Below the lumbar pads, the lower edge of an exoskeleton's back frame can press into the wearer. Please design the soft panel that covers it.

Heights are from the hip axis, widths from the middle of the back. The frame's lower edge lies at height 45 and reaches 95 mm each side. The lumbar pads start at height 75. The panel will be sewn to the front of the waist wraps, whose lower edge is also at 45. The hip drives' pads come as close as 154 mm on each side.

When the wearer sits, the chair is about 80 mm below the hip axis and the thighs swing forward. The panel rubs on clothing and is wiped down. It carries no structural load. We need 60 a year.

This is a soft guard with a flat outline, so I cut it from 5 mm padded fabric sheet; nothing needs forming.

It is 200 mm wide at the top, 5 mm beyond the frame on each side and far from the hip pads. Its top stands at height 73, 2 mm below the lumbar pads. That gives a 28 mm overlap on the wraps for sewing.

It hangs to 55 mm below the hip axis, which leaves 25 mm above a chair. From the hip axis down it narrows to 140 mm, so less cloth lies beside the thighs when they come forward. The lower corners are rounded 20 mm and have no points to curl.

The model, in CadQuery:

```python
"""Seat flap."""

import cadquery as cq

LUMBAR_Z = (75, 212)
WRAP_T = 5

top = LUMBAR_Z[0] - 2

result = (
    cq.Workplane("XY")
    .polyline([(70, -55), (100, 0), (100, top), (-100, top), (-100, 0), (-70, -55)])
    .close()
    .extrude(WRAP_T)
    .edges("|Z and (not >Y)")
    .fillet(20)
    .edges("|Z and >Y")
    .fillet(8)
)
```
